An encoder reads a brittle ring magnet, 12 mm across with a 6 mm bore and 2.5 mm thick, that turns with a motor's 3 mm shaft (h5, so 2.996 to 3 mm) at up to 5,300 rpm. This part joins the two. Taking the sensor board's face as datum, the magnet's near face must stand 1.9 mm away, and the shaft ends at 2.3 mm. Two fixed screw heads, on an 8.8 mm circle, rise to 8 mm from the board. The position is set with a gauge during assembly and must then hold. 2,000 are needed a year.

The gap to the board is adjusted by pressing, so the hub has a plain bore with no stop. At 2.99 mm, held within 0.002 mm either way, it grips the shaft by 0.004 to 0.012 mm, enough for a light magnet and still easy to push to a gauge.

The hub is 4.5 mm long and ends level with the magnet. About 4 mm of it is on the shaft, and 1.6 mm remains to the screw heads.

The magnet slips over a 5.8 mm spigot, 2.5 mm long, with 0.1 mm all round for glue, because a press fit could crack it. It rests on an 8 mm flange, 2 mm thick, which squares it to the axis.

Brass C360 turns cleanly and is not magnetic, so it does not draw the target's field away from the sensor. Tumbling takes off the burrs.

The part in build123d (millimetres):

```python
"""Target hub. z runs from the flange's back toward the sensor board, whose face lies at z = 6.4."""

from build123d import *

EDGE = 0.3
TIGHT = 0.01
LOOSE = 0.2  # play of moulded, fired and laser-cut pieces
SHAFT_D = 3
TARGET_BORE = 6
TARGET_T = 2.5
HUB_D = 8
HUB_L = 4.5
LOW = (Align.CENTER, Align.CENTER, Align.MIN)


def round_step(d, z0, z1, mode=Mode.ADD):
    """A turned diameter, or a bore, from z0 to z1."""
    with Locations((0, 0, z0)):
        Cylinder(d / 2, z1 - z0, align=LOW, mode=mode)


def rims(builder, *places):
    """The circular edges at each (diameter, z)."""
    return [e for e in builder.edges().filter_by(GeomType.CIRCLE) for d, z in places
            if abs(2 * e.radius - d) < 1e-3 and (e.arc_center - Vector(0, 0, z)).length < 1e-3]


with BuildPart() as p:
    round_step(HUB_D, 0, HUB_L - TARGET_T)
    round_step(TARGET_BORE - LOOSE, HUB_L - TARGET_T, HUB_L)
    chamfer(rims(p, (TARGET_BORE - LOOSE, HUB_L)), EDGE)
    Hole((SHAFT_D - TIGHT) / 2)

result = p.part
```
